Back half of a service robot's torso, painted, in public view. Datum: the shoulder axis, 1,303 mm above the floor, and the robot's middle.
- The front half meets it on the upright plane through that axis.
- Shoulder rings at x ±228 mm have lips 141 mm across that support the shell's ends.
- An 80 mm neck leaves at the top. The column, 184 mm wide and 83 mm deep behind the plane, ends 299 mm below the axis.
- Four bosses with 11.7 mm spigots: x ±69, at 73 and 203 mm below the axis.
- The arm frame inside reaches 49 mm behind the plane.
- It carries an emergency stop, a power switch, a reset button and a key switch: 22 mm types for a 3 mm panel, up to 45 mm deep, each on a gasket 0.85 mm thick when fitted. The key switch needs a 3.2 mm notch against turning.
- Warm air must get out.
- 50 a year.

Depth comes first. Behind the frame, a 45 mm stop button needs room for its wires, so the back stands 110 mm from the parting plane. That leaves about 17 mm between button and frame.

A rounded shell this size, 50 times a year, is vacuum formed in ABS: 5 mm sheet, about 3 mm after forming, which also suits the switches. Draft of 3° frees it from the tool, and a router then cuts the openings from three sides.

The stop button sits on the centreline 13 mm below the shoulder axis, 1.29 m above the floor, where a standing person finds it. Reset is 45 mm beside it; power and key are 80 mm lower. The four switch holes are 22.3 mm, and the key's has its notch. Five slots of 40 × 6 mm below them let air out.

The neck gets an 83 mm hole and the column 1.5 mm of gap. Four 12 mm holes locate the bosses.

CAD program (CadQuery, mm):

```python
"""Rear torso shell. The origin is on the floor under the robot's middle, z up and y to the back; the shoulder axis is at y = 0, z = 1303."""

import math
import cadquery as cq

BOTH = (1, -1)  # the robot's left (+x), then its right
WALL, DRAFT, SEAM = 3, 1.5, 0.3
COLUMN_W = 184
COLUMN_TOP = 1004
COLUMN_D, COLUMN_R = 166, 9
VENT, VENT_PITCH, VENTS = (40, 6), 11, 5
TORSO_VENT_Z = 1130
SHOULDER_Z, TORSO_X = 1303, 228
TORSO = ((0, 984, 110, 56, 4), (50, 984, 110, 56, 4), (88, 984, 110, 56, 4), (100, 987, 107, 60, 3.9), (108, 996, 103, 70, 3.7),
         (112, 1012, 101, 85, 3.5), (116, 1040, 99, 105, 3.2), (123, 1092, 96, 125, 2.8), (131, 1136, 94, 130, 2.5),
         (145, 1171, 91, 120, 2.3), (170, 1195, 86, 105, 2.1), (195, 1210, 82, 92, 2), (228, 1227, 76, 75, 2), (240, 1232, 74, 68, 2))
TORSO_TOP = ((1392, 56, 2.6), (1379, 76, 2))  # top, height and fullness of the upper rounding: in the middle and at the shoulder
TORSO_D = TORSO[0][2]
NECK_WAY = 83
TILT_Z = 1476
SWITCHES = {"stop": (0, 1290), "power": (0, 1210), "reset": (45, 1290), "release": (40, 1210)}  # x, z on the back
SWITCH_HOLE = 22.3
KEY_NOTCH = (3.2, 12.95)
POST_X = 69  # of the bosses that carry the torso shells
TORSO_POSTS = (1100, 1230)
POST_HOLE = 12  # a rear boss is located in a hole


def running(steps):
    """The running total of the steps, from 0."""
    marks = [0]
    for step in steps:
        marks.append(marks[-1] + step)
    return marks


def span(marks, s):
    """The index of the span between rising marks in which s lies."""
    return min(sum(m <= s for m in marks), len(marks) - 1) - 1


def faired(rows, count, lead):
    """Rows at even steps on curves that pass through the given ones without overshoot; the first lead columns set the pace."""
    steps = [math.dist(a[:lead], b[:lead]) ** 0.7 for a, b in zip(rows, rows[1:])]
    rates = [[(v - u) / h for u, v in zip(a, b)] for a, b, h in zip(rows, rows[1:], steps)]
    inner = [[2 * p * q / (p + q) if p * q > 0 else 0 for p, q in zip(a, b)] for a, b in zip(rates, rates[1:])]
    slopes, marks, out = [rates[0], *inner, rates[-1]], running(steps), []
    for s in (i * marks[-1] / (count - 1) for i in range(count)):
        k = span(marks, s)
        t, h = (s - marks[k]) / steps[k], steps[k]
        out.append([(1 - t) ** 2 * ((1 + 2 * t) * a + t * h * p) + t * t * ((3 - 2 * t) * b + (t - 1) * h * q)
                    for a, b, p, q in zip(rows[k], rows[k + 1], slopes[k], slopes[k + 1])])
    return out


def oval(turn, n):
    """A point of the unit superellipse: n is 2 for a circle, 4 for nearly a square."""
    c, s = math.cos(turn), math.sin(turn)
    size = (abs(c) ** n + abs(s) ** n) ** (1 / n)
    return c / size, s / size


def lofted(grid, wall):
    """The solid through sections of points, or the room that a wall of even thickness leaves inside it."""
    wires = []
    for i, row in enumerate(grid):
        n, middle, points = len(row), sum(row, cq.Vector()) * (1 / len(row)), []
        along = grid[i + 1] if 0 < i < len(grid) - 1 else None
        for j, p in enumerate(row):
            across = row[min(j + 1, n - 1)] - row[max(j - 1, 0)]
            onward = along[j] - grid[i - 1][j] if along else (row[0] - middle).cross(row[n // 4] - middle)
            normal = across.cross(onward).normalized()
            points.append(p + normal * math.copysign(wall, normal.dot(middle - p)))
        curve = cq.Edge.makeSpline(points, parameters=list(range(n)))
        wires.append(cq.Wire.assembleEdges([curve, cq.Edge.makeLine(points[-1], points[0])]))
    return cq.Solid.makeLoft(wires)


def evenly(line, count):
    """Points that part a finely drawn line into equal lengths."""
    run = running((b - a).Length for a, b in zip(line, line[1:]))
    spots = [(span(run, s), s) for s in (run[-1] * k / count for k in range(count + 1))]
    return [line[i] + (line[i + 1] - line[i]) * ((s - run[i]) / (run[i + 1] - run[i])) for i, s in spots]


def torso_form(inset):
    """The rear half of the torso; it runs on past the parting and the shoulders."""
    half, grid = faired(TORSO, 34, 2), []
    for x, z0, depth, low, n_low in [[-r[0], *r[1:]] for r in half[:0:-1]] + half:
        z1, high, n_high = (a + (b - a) * (x / TORSO_X) ** 2 for a, b in zip(*TORSO_TOP))
        lean = depth * math.tan(math.radians(2 * DRAFT))
        inward = lean * max(-1, min(1, x / 100))
        under = [(s, z0 + lean * s + (low - lean) * (1 - c)) for c, s in [(1, -0.1), *(oval(k * math.pi / 120, n_low) for k in range(61))]]
        over = [(s, z1 - lean * s - (high - lean) * (1 - c)) for c, s in [(1, -0.1), *(oval(k * math.pi / 120, n_high) for k in range(61))]]
        under, over = ([cq.Vector(x - inward * s, depth * s, z) for s, z in line] for line in (under + over[-1:], over[::-1]))
        grid.append(evenly(under, 24) + evenly(over, 12)[1:])
    return cq.Workplane(obj=lofted(grid, inset))


# the shell, cut off at the parting and the shoulders
rear = cq.Workplane(origin=(0, SEAM, SHOULDER_Z)).box(2 * TORSO_X, 2 * TORSO_D, 800, centered=(True, False, True))
shell = torso_form(0).intersect(rear).cut(torso_form(WALL))

# openings round the column and the neck
column_way = (
    cq.Workplane(origin=(0, 0, TORSO[0][1] - 10))
    .rect(COLUMN_W + 3, COLUMN_D + 3)
    .extrude(COLUMN_TOP + 8 - (TORSO[0][1] - 10))
    .edges("|Z")
    .fillet(COLUMN_R + 1)
)
neck_z = TORSO_TOP[0][0] - 20
neck_way = cq.Workplane(origin=(0, 0, neck_z)).circle(NECK_WAY / 2).extrude(TILT_Z - neck_z)
shell = shell.cut(column_way).cut(neck_way)

# holes that locate the bosses
posts = (
    cq.Workplane("XZ", origin=(0, TORSO_D + 1, 0))
    .pushPoints([(i * POST_X, z) for z in TORSO_POSTS for i in BOTH])
    .circle(POST_HOLE / 2)
    .extrude(WALL + 2)
)
shell = shell.cut(posts)

# switches and vent in the back
switches = (
    cq.Workplane("XZ", origin=(0, TORSO_D + 10, 0))
    .pushPoints(list(SWITCHES.values()))
    .circle(SWITCH_HOLE / 2)
    .extrude(20)
)
vent = (
    cq.Workplane("XZ", origin=(0, TORSO_D + 10, TORSO_VENT_Z))
    .rarray(1, VENT_PITCH, 1, VENTS)
    .rect(*VENT)
    .extrude(20)
    .edges("|Y")
    .fillet(2.5)
)
shell = shell.cut(switches).cut(vent)

# key notch of the release switch
x, z = SWITCHES["release"]
z0, z1 = z + SWITCH_HOLE / 2 - 3, z + KEY_NOTCH[1]
key_notch = (
    cq.Workplane("XZ", origin=(x, TORSO_D + 10, (z0 + z1) / 2))
    .rect(KEY_NOTCH[0], z1 - z0)
    .extrude(20)
    .edges("|Y")
    .fillet(1)
)
result = shell.cut(key_notch)
```
